Around the lower end of a pipette goes a cover that slides down 7 mm to push off the used tip, and comes off by hand for steam cleaning at 121 °C. Heights are from the end of the tip cone. The tip's rim sits just under 16 mm, where the cone is 15.8 mm across; the cone reaches 16.1 mm at 25 mm up, then swells to 31 mm at 27.5 mm and 35.3 mm at 79.5 mm. The cover hangs on a moving cap. The cap's spigot is 38.7 mm across and reaches from 84 down to 78.5 mm, with two opposite beads, each 30° long, standing 0.6 mm proud at 80.5 mm. The cap drives it down with up to 30 N, yet it should pull off with about 50 N. It may be at most 46 mm wide. Plan for 20,000 yearly.

Two diameters must be bridged: a collar close to the cone, to catch the tip's rim, and a wide top that takes the cap. The collar is 20.6 mm across with a 16.5 mm hole, which leaves about 0.35 mm round the cone and a 2 mm ring to push the tip.

The wall is 1.2 mm thick and 41.4 mm across at the top. It tapers 0.55° toward the collar, so that 68 mm of length draws off the core, and stays clear of the cylinder inside.

A shallow groove near the top takes the cap's beads, which stand 0.45 mm beyond the bore. Because the beads are two short arcs, the wall only has to go slightly oval to pass them. The groove runs all round, so to strip it off the core without slides, the rim above it must stretch: 0.5 mm on a radius of 19.5 mm, or 2.6%, which warm polypropylene takes once the cavity has opened. The wall is about 0.7 mm at the groove, its thinnest place.

Polypropylene suits both: it flexes, and it stands 121 °C steam when nothing loads it. The pull-off force is still to be measured.

CAD program (CadQuery, mm):

```python
"""Ejector sleeve. Its collar pushes the tip off. The long wall has draft.
Z = 0 is the collar's underside, 16 mm above the end of the tip cone"""

from math import radians, tan
import cadquery as cq

DRAFT = 0.55
LEAN = tan(radians(DRAFT))
SLEEVE_Z = 16
SEAM_Z = 84
SLEEVE_R, SLEEVE_WALL, COLLAR_R, COLLAR_H, SHOULDER_H = 20.7, 1.2, 10.3, 4.5, 7.5
SPIGOT = 5.5
BEAD_H = 3.5
BEAD = 0.6
CONE_R = (7.6, 8.05)

top = SEAM_Z - SLEEVE_Z
inner, foot = SLEEVE_R - SLEEVE_WALL, SLEEVE_R - (top - SHOULDER_H) * LEAN
points = [
    (CONE_R[1] + 0.2, 0),
    (COLLAR_R - 0.05, 0),
    (COLLAR_R + 0.05, COLLAR_H),
    (foot, SHOULDER_H),
    (SLEEVE_R, top - 0.2),
    (SLEEVE_R - 0.2, top),
    (inner + 0.2, top),
    (inner, top - 0.6),
    (inner, top - BEAD_H + 0.8),
    (inner + BEAD - 0.1, top - BEAD_H - 0.07),
    (inner - 0.06, top - SPIGOT - 0.3),
    (foot - SLEEVE_WALL - 0.02, SHOULDER_H + 1.3),
    (CONE_R[1] + 0.3, COLLAR_H + 1.2),
]

profile = cq.Sketch().polygon(points + points[:1])
for index, radius in [(1, 0.5), (3, 2.5), (11, 1)]:
    corner = cq.selectors.NearestToPointSelector((*points[index], 0))
    profile = profile.reset().vertices(corner).fillet(radius)
profile.reset()

result = cq.Workplane("XZ").placeSketch(profile).revolve(360, (0, 0, 0), (0, 1, 0))
```
